At the robot's front right, two frame tubes meet end to side, and a 2 mm joining plate shows its cut edge beneath them. Other robots can catch there. We want a small cover over the place, two a year.

Seen from the front, measure from the robot's middle and the floor. The tubes' faces are flush, from 80 to 100 mm high, and the joint is at 101 mm. The joining plate lies below them, from 78 to 80 mm high, and runs from 71 to 280 mm across with its edge flush with their faces. Left of the joint is the open end of a tube, so fix only to the right of it, where the tube is hollow with a 1.5 mm wall and can be reached from outside only. A hit panel ends at 64 mm and must stay free to come off.

A cover that only bridges a joint can be flat, so it is laser-cut from 2 mm 5052 and powder-coated. It needs no bend.

It reaches from 82 to 160 mm, which spans the joint at 101 mm and leaves 18 mm beside the hit panel. The top edge is level with the tubes at 100 mm. The lower edge drops to 70 mm, 8 mm below the joining plate, so the plate's edge is hidden behind the strip on both sides of the joint. From 71 to 82 mm and from 160 to 280 mm the edge stays in sight, flush with the tubes.

From 130 mm outward the lower edge slopes up to 78 mm, and a 10 mm radius rounds the start of the slope. Something that slides along the lower edge meets a slope there, not a corner. The other corners are rounded by 2 mm.

Two 4.1 mm holes at 115 and 145 mm take blind rivets into the hollow tube. With two, the strip cannot turn.

The part in FreeCAD (millimetres):

```python
"""Front strip."""

import FreeCAD as App
import Part
from FreeCAD import Vector

RIVET_HOLE = 4.1  # for ISO 15977 blind rivets, 4 mm
SHEET = 2
FRAME_Z = 80  # underside of the tubes
TUBE = 20
FRAME_TOP = FRAME_Z + TUBE
STRIP_X, STRIP_LOW = (82, 160), 70
STRIP_RIVETS = (115, 145)


def outline(corners):
    """A sheet with a closed outline; a corner's third number is its radius."""
    points = [Vector(x, y, 0) for x, y, radius in corners]
    sheet = Part.Face(Part.makePolygon(points + points[:1])).extrude(Vector(0, 0, SHEET))
    for x, y, radius in corners:
        middle = Vector(x, y, SHEET / 2)
        edges = [e for e in sheet.Edges if e.CenterOfMass.distanceToPoint(middle) < 1e-4]
        sheet = sheet.makeFillet(radius, edges)
    return sheet


def circles(d, points):
    return [Part.makeCylinder(d / 2, SHEET + 2, Vector(x, y, -1)) for x, y in points]


strip = outline([(STRIP_X[0], STRIP_LOW, 2), (STRIP_X[1] - 30, STRIP_LOW, 10), (STRIP_X[1], FRAME_Z - SHEET, 2), (STRIP_X[1], FRAME_TOP, 2), (STRIP_X[0], FRAME_TOP, 2)])
strip = strip.cut(circles(RIVET_HOLE, [(x, FRAME_Z + TUBE / 2) for x in STRIP_RIVETS]))

result = strip
Part.show(result)
```
